Design the outer skin of a vented bicycle helmet, against which the foam liner is steamed at about 110 °C. It must slide on the road, spread point blows and hold the cracked foam together, from -20 to +50 °C in sun and rain, and weigh no more than 70 g. Heights count from the helmet's rim plane: the head hollow under it is an ellipsoid with half axes of 87 mm across, 110 mm lengthwise and 109 mm upward, centred 12 mm below that plane, and needs about 20 mm of foam over it. An eye shield covers the brow, its top edge rising from 15 mm at the middle to 21 mm at the temples, and the skin must stay clear of it. The shield curves at 101.5 mm radius about an axis that leans 6° forward and, 17.5 mm above the rim plane, stands 37.5 mm ahead of the hollow's centre. Three studs, one at its middle and one 58° round to each side, hold it by magnets to seats in the foam. At least ten air openings are wanted, within 250 mm of width and 310 mm of length, for 60,000 helmets a year.

The 70 g limit settles the process. An injected shell of about 1.2 mm would weigh some 2.5 times as much as one of 0.48 mm, which vacuum-forming gives from 1 mm polycarbonate sheet; the estimate is 44 g, for the 76,000 mm² or so that the cut-outs leave. Polycarbonate also stands the steam and stays tough in the cold.

The dome is about 220 mm wide and 275 mm long. Its sides lean inward, so it lifts off the forming tool. Ribs up to about 7 mm high run from brow to nape, with soft flanks that the sheet can follow, and they stiffen the thin skin.

Twelve windows in six mirrored pairs are routed after forming. Eight have tips of 1.2 mm radius, which sets the largest cutter; the rear and flank ones have 5.5 mm. The lower edge lies 10 mm above the rim plane. At the brow a bay is cut away, which clears the shield's top edge by 0.7 mm.

CAD program (CadQuery, mm):

```python
"""Shell."""

import math
import cadquery as cq

DOME = (110, 139, 128)  # half width, half length, height
DOME_Y, DOME_Z = 2, -10
FULL_TOP, FULL_SIDE, DOME_LEAN = 2.2, 2.9, 0.04  # how full the oval is at crown and sides (2 is an ellipse); draft of the sides
SHELL_EDGE = 10  # height of the shell's lower edge
SHELL_T = 0.48
RIB_ACROSS = {
    3: (0, 3, 5, 6, 6.5, 7, 7.5, 8.5, 9.5, 12, 17, 36, 38.5, 40, 42, 44, 50),
    13: (0, 3.5, 5.5, 6, 6.5, 7, 7.5, 8.5, 9.5, 12.5, 21.5, 37, 39, 41, 43, 45, 50),
    21: (0, 3.5, 6, 6.5, 7, 7.5, 8.5, 9.5, 14.5, 17, 26, 36.5, 38.5, 46, 48.5, 50, 54),
    32: (0, 4, 6.5, 7, 7.5, 8, 10, 12.5, 20.5, 23, 30.5, 36, 38, 50, 53, 56, 60),
    47: (0, 4, 6.5, 7.5, 8.5, 10.5, 14.5, 18, 24, 26.5, 33.5, 35.5, 37.5, 52, 55.5, 61, 65),
    60: (0, 4, 7, 8, 12, 18, 21.5, 24, 25.5, 28, 33.5, 35.5, 38, 51, 55.5, 63, 68),
    74: (0, 4, 7, 8, 16, 22.5, 25.5, 27, 28.5, 30.5, 34, 36.5, 39, 50, 55, 64, 69),
    90: (0, 4.5, 7, 8.5, 16, 23, 26, 27.5, 29, 31, 34.5, 37, 39.5, 50, 55, 64, 70),
    115: (0, 4.5, 7, 9, 15, 22, 25.5, 27.5, 29, 31, 34, 36.5, 39.5, 51, 55, 63, 68),
    143: (0, 4, 7, 8.5, 13, 19, 22, 24, 26, 28, 31, 33.5, 36.5, 46, 50, 56, 61),
    162: (0, 3.5, 6, 7.5, 10, 14, 17, 19, 21, 23, 26, 29, 32, 38, 42, 48, 54),
    177: (0, 3, 5, 6, 8, 11, 14, 16, 18, 20, 23, 26, 29, 34, 38, 44, 50),
}
RIB_HEIGHT = {
    3: (0,) * 17,
    13: (0.5, 0.5, 0, 0, 0, 0, 0, 0, 0, 0, 0.5, 0, 0, 0, 0, 0, 0),
    21: (2, 1.5, 0, -0.5, -0.5, -0.5, 0, -1, -1, 1, 1.5, 0, -2.5, -2.5, -0.5, 0, 0),
    32: (4, 3, 0, -0.5, 0, 0.5, 1.5, -0.5, -0.5, 2.5, 3.5, 1.5, -2.5, -3, 0, -0.5, 0.5),
    47: (5.5, 4, 0.5, -0.5, -0.5, 0.5, 3.5, 0, 0, 3.5, 4, 3, -1, -2, 1.5, -0.5, 0.5),
    60: (6, 4.5, 0, -1, 0, 1, 5, 3, 3, 5.5, 6, 5.5, 2, 0.5, 3, 0, 1),
    74: (6, 4.5, 0, -0.5, 5, 2.5, 2, 3, 4, 4.5, 5.5, 5.5, 5, 4.5, 3.5, 1, 1),
    90: (6.5, 5, 0, -1, 1.5, 0.5, 2.5, 3.5, 4, 5, 5, 5, 4, 3, 3, 0.5, 1),
    115: (7.5, 6, 0, -1.5, -2, -1.5, 4.5, 5, 5, 5, 5, 4, -1.5, -2.5, 1, -1, 0.5),
    143: (5.5, 4.5, 0, -1.5, -2, -1.5, 3.5, 4.5, 4.5, 4.5, 4, 3, -1.5, -2, 0.5, -1, 0),
    162: (2, 1.5, -0.5, -1, -1, -1, 1, 1.5, 1.5, 1.5, 1.5, 1, -1, -1, 0, -0.5, 0),
    177: (0,) * 17,
}
DOME_END, SECTIONS = 84, [*range(3, 87, 4), *range(87, 178, 9)]
VISOR = cq.Location((0, -35.5, 17.5), (6, 0, 0))
VISOR_R = 101.5
VISOR_T = 1.5
VISOR_TOP = 8
STUD_TURN = 58
CUP_D = 12
CUP_H = 6
CUP_R = VISOR_R - VISOR_T - 0.2
SEAT_R = CUP_R - CUP_H
BROW_R = SEAT_R + 0.3
BROW_CUT = [(-100, VISOR_TOP + 0.7), (20, VISOR_TOP + 0.7), (36, -20), (-100, -20)]  # the shield's bay, seen along a side stud
UPRIGHT = cq.Location((0, 0, 0), (90, 0, 0))
FRONT = cq.Location((0, 0, 0), (0, 0, 30)) * cq.Location((0, 0, 0), (87, 0, 0))
TOP = cq.Location((0, 0, 0), (0, 0, 0))
SIDE = cq.Location((0, 0, 0), (6, 0, 0)) * cq.Location((0, 0, 0), (0, 0, STUD_TURN)) * UPRIGHT
POINTED = 1.2
ROUND = 5.5
VENTS = {
    "long": (FRONT, POINTED, [(13.5, 7.8), (30, 20.3), (63, 25.5), (37.5, 14.3)]),
    "hooded": (TOP, POINTED, [(45, 9.3), (55, 15.3), (65, 19.5), (68, 15.6), (66, 11.8), (55, 10)]),
    "side": (SIDE, POINTED, [(31, 47.3), (49, 51.5), (66, 41.5), (47.5, 44.5)]),
    "crown": (TOP, POINTED, [(84, 15.5), (93, 20.5), (103, 15), (93, 10.5)]),
    "rear": (TOP, ROUND, [(117, 16), (136, 21), (158, 12.5), (136, 10.5)]),
    "flank": (TOP, ROUND, [(90, 49), (110, 54), (132, 44), (112, 42)]),
}
STUDS = [VISOR * cq.Location((0, 0, 0), (0, 0, turn)) * UPRIGHT for turn in (-STUD_TURN, 0, STUD_TURN)]


def faired(table, along):
    """A table's row at any place, on fair curves through its stations."""
    stations = list(table)
    k = min(sum(s <= along for s in stations), len(stations) - 1)
    s0, s1, s2, s3 = stations[max(k - 2, 0)], stations[k - 1], stations[k], stations[min(k + 1, len(stations) - 1)]
    t = (along - s1) / (s2 - s1)
    return [b + (c - b) * t * t * (3 - 2 * t) + (s2 - s1) * t * (1 - t) * ((1 - t) * (c - a) / (s2 - s0) - t * (d - b) / (s3 - s1))
            for a, b, c, d in zip(table[s0], table[s1], table[s2], table[s3])]


def rib_lines(along):
    """(across, height) of each line, and on down to the dome's end."""
    lines = list(zip(faired(RIB_ACROSS, along), faired(RIB_HEIGHT, along)))
    return lines + [((lines[-1][0] + DOME_END) / 2, 0), (DOME_END, 0)]


def on_dome(along, across, height):
    a, b = math.radians(across), math.radians(along)
    x, y, z = math.sin(a), -math.cos(a) * math.cos(b), math.cos(a) * math.sin(b)
    full = FULL_TOP + (FULL_SIDE - FULL_TOP) * x * x
    r = (math.hypot(x, y) ** full + z**full) ** (-1 / full)
    lean = 1 - DOME_LEAN * (r * z + (DOME_Z - SHELL_EDGE) / DOME[2])
    point = cq.Vector(DOME[0] * x * lean, DOME[1] * y, DOME[2] * z) * r
    return point + point.normalized() * height + cq.Vector(0, DOME_Y, DOME_Z)


def on_skin(along, across):
    lines = rib_lines(along)
    (a0, h0), (a1, h1) = next(pair for pair in zip(lines, lines[1:]) if pair[1][0] > across)
    return on_dome(along, across, h0 + (h1 - h0) * (across - a0) / (a1 - a0))


def arch(along, inset):
    """A section from ear to ear, in five tangent lengths."""
    lines = rib_lines(along)
    half = [p for (a0, h0), (a1, h1) in zip(lines, lines[1:]) for p in (((a0 + a1) / 2, (h0 + h1) / 2), (a1, h1))]
    poles = [on_dome(along, a, h - inset) for a, h in [(-a, h) for a, h in half[::-1]] + lines[:1] + half]
    spans = len(poles) - 3
    step = spans // 5

    # points and tangents of the cubic B-spline at its knots, which are closer together at the two ends
    points = [(a + b * 4 + c) * (1 / 6) for a, b, c in zip(poles, poles[1:], poles[2:])]
    points[0], points[-1] = poles[0], poles[-1]
    points[1] = poles[1] * (1 / 4) + poles[2] * (7 / 12) + poles[3] * (1 / 6)
    points[-2] = poles[-2] * (1 / 4) + poles[-3] * (7 / 12) + poles[-4] * (1 / 6)
    tangents = [(c - a) * 0.5 for a, c in zip(poles, poles[2:])]
    tangents[0], tangents[-1] = (poles[1] - poles[0]) * 3, (poles[-1] - poles[-2]) * 3

    return [
        cq.Edge.makeSpline(
            points[k:k + step + 1],
            tangents=[tangents[k], tangents[k + step]],
            parameters=[float(u) for u in range(k, k + step + 1)],
            scale=False,
        )
        for k in range(0, spans, step)
    ]


def section(along):
    """The closed outline of the shell's wall at one station."""
    a, b = arch(along, 0), arch(along, SHELL_T)
    return cq.Wire.assembleEdges([
        *a,
        cq.Edge.makeLine(a[-1].endPoint(), b[-1].endPoint()),
        *b,
        cq.Edge.makeLine(b[0].startPoint(), a[0].startPoint()),
    ])


def above_edge():
    return cq.Workplane("XY", origin=(0, 0, SHELL_EDGE)).box(400, 400, 200, centered=(True, True, False))


def vent_outline(name):
    """A vent's outline square to its line, with two heights on that line: 4 above its highest point, and its lowest point."""
    view, tip, places = VENTS[name]
    points = [(view.inverse * cq.Location(on_skin(*place))).toTuple()[0] for place in places]
    flat = [(x, y) for x, y, z in points + points[:1]]
    outline = cq.Sketch()
    for k in range(0, len(points), 2):
        outline = outline.arc(flat[k], flat[k + 1], flat[k + 2])
    outline = outline.assemble().vertices().fillet(tip).reset()
    return outline, max(p[2] for p in points) + 4, min(p[2] for p in points)


def vent_window(name, reach=10):
    """The routed opening in the shell."""
    outline, top, low = vent_outline(name)
    plane = cq.Plane(VENTS[name][0] * cq.Location((0, 0, low - 8)))
    return cq.Workplane(plane).placeSketch(outline).extrude(top - low + 8 + reach)


def bay_outline():
    return (
        cq.Sketch()
        .polygon(BROW_CUT[::-1] + BROW_CUT[-1:])
        .vertices(cq.selectors.NearestToPointSelector((*BROW_CUT[1], 0)))
        .fillet(8)
        .reset()
    )


def bay():
    """The room that the shield takes out of shell and brow."""
    room = (
        cq.Workplane(cq.Plane(STUDS[2] * cq.Location((0, 0, 30))))
        .placeSketch(bay_outline())
        .extrude(90)
        .mirror("YZ", union=True)
        .cut(cq.Workplane(cq.Plane(VISOR)).cylinder(100, BROW_R))
        .intersect(cq.Workplane(cq.Plane(VISOR)).cylinder(100, VISOR_R + 15))
    )
    for stud in STUDS:  # flats, with which the magnet seats lie flush
        seat = cq.Plane(stud * cq.Location((0, BROW_CUT[-1][1], SEAT_R)))
        room = room.union(
            cq.Workplane(seat).box(2 * CUP_D, BROW_CUT[0][1] - BROW_CUT[-1][1], 2, centered=(True, False, False))
        )
    return room


shell = cq.Workplane(obj=cq.Solid.makeLoft([section(along) for along in SECTIONS])).intersect(above_edge())
for name in VENTS:
    shell = shell.cut(vent_window(name).mirror("YZ", union=True))
shell = shell.cut(bay())

result = shell
```
